We need the deck that covers one track of a panel-cleaning crawler and forms the long side of its electrics hatch. There are two per robot, 600 a year, and I'd like one piece to serve both sides.

Measure x from the robot's middle, y outward from its centreline, z from the glass. The deck lies on two cross beams: tops at z 140, centred on x ±320, 30 mm wide, ending at y 350. M5 threads wait in them at y 216 and 297. An inner wall at y 210 to 214 also ends at z 140 and is sealed to the deck.

The hatch side is at y 172, between beam faces at x ±305. The lid's underside is at z 166 and carries a 6 mm sponge seal that should be squeezed to 4. The lid's rim hangs down to z 144 at y 190. The track's outer wall turns outward under the deck in a 3 mm ledge, 570 mm long, its top at z 140 and flat from y 325 to 344. Handle feet of 15 mm stand over it at x ±62.5, y 332, with M5 screws from below through 5.5 mm holes in the ledge. Water runs over the deck constantly.

One piece can serve both sides if it is symmetrical front to back, so every hole and corner is mirrored about x = 0. The right deck is then the left one turned round.

It is 2 mm 5052, laser cut, bent once and powder coated. The beams, the inner wall and the outer wall's ledge support it, so it needs no ribs.

The single bend makes the hatch's upstand. The lid leaves 166 - 4 = 162 mm for its top edge, so it stands 20 mm above the deck and keeps running water out. It is 602 mm long, which nearly fills the 610 mm between the beams. Sealant closes the corners.

The deck's top is at z 142, so the lid's rim clears it by 2 mm. Four 5.5 mm holes take the beam screws and two more the handle screws, which clamp the deck between the feet and the ledge, so the outer wall takes the handle's pull and not the 2 mm sheet. The outer corners are cut back 6 mm from the beams' ends.

The model, in CadQuery:

```python
"""Side deck. As it lies on the left; the right one is the same piece turned round."""

from math import cos, radians, sin
import cadquery as cq

CLEAR = {3: 3.4, 4: 4.5, 5: 5.5, 6: 6.6, 8: 9}  # ISO 273 medium
TUBE_W = 30
TUBE_H = 80
BEAM_X = 320
BEAM_HALF = 350
FRAME_Z = 100
FRAME_OUT = BEAM_X + TUBE_W / 2
FRAME_TOP = FRAME_Z + TUBE_H / 2
DECK_T, DECK_SCREW_Y, DECK_NOTCH = 2, (216, 297), (33, 6)  # its outer corners are cut back from the beams' ends
HATCH_X, HATCH_Y, HATCH_Z = 301, 172, 162  # upstands under the lid
HANDLE_Y = 332
HANDLE_SPAN = 125


def polar(centre, r, angle):
    return centre[0] + r * cos(radians(angle)), centre[1] + r * sin(radians(angle))


root = HATCH_Y + 2 * DECK_T
notch_x, notch_y = FRAME_OUT - DECK_NOTCH[0], BEAM_HALF - DECK_NOTCH[1]
half = [(HATCH_X, root), (HATCH_X, root + DECK_T), (FRAME_OUT, root + DECK_T), (FRAME_OUT, notch_y), (notch_x, notch_y), (notch_x, BEAM_HALF)]
screws = [(x, y) for x in (-BEAM_X, BEAM_X) for y in DECK_SCREW_Y]
handle = [(x, HANDLE_Y) for x in (-HANDLE_SPAN / 2, HANDLE_SPAN / 2)]

plate = (
    cq.Workplane("XY", origin=(0, 0, FRAME_TOP))
    .polyline(half + [(-x, y) for x, y in half[::-1]])
    .close()
    .pushPoints(screws + handle)
    .circle(CLEAR[5] / 2)
    .extrude(DECK_T)
)

# A right-angled flange of inner radius DECK_T, from the root where the bend begins
bend = (root, FRAME_TOP + 2 * DECK_T)
flange = (
    cq.Workplane("YZ")
    .moveTo(root, FRAME_TOP)
    .threePointArc(polar(bend, 2 * DECK_T, 225), (HATCH_Y, bend[1]))
    .lineTo(HATCH_Y, HATCH_Z)
    .lineTo(HATCH_Y + DECK_T, HATCH_Z)
    .lineTo(HATCH_Y + DECK_T, bend[1])
    .threePointArc(polar(bend, DECK_T, 225), (root, FRAME_TOP + DECK_T))
    .close()
    .extrude(HATCH_X, both=True)
)

result = plate.union(flange)
```
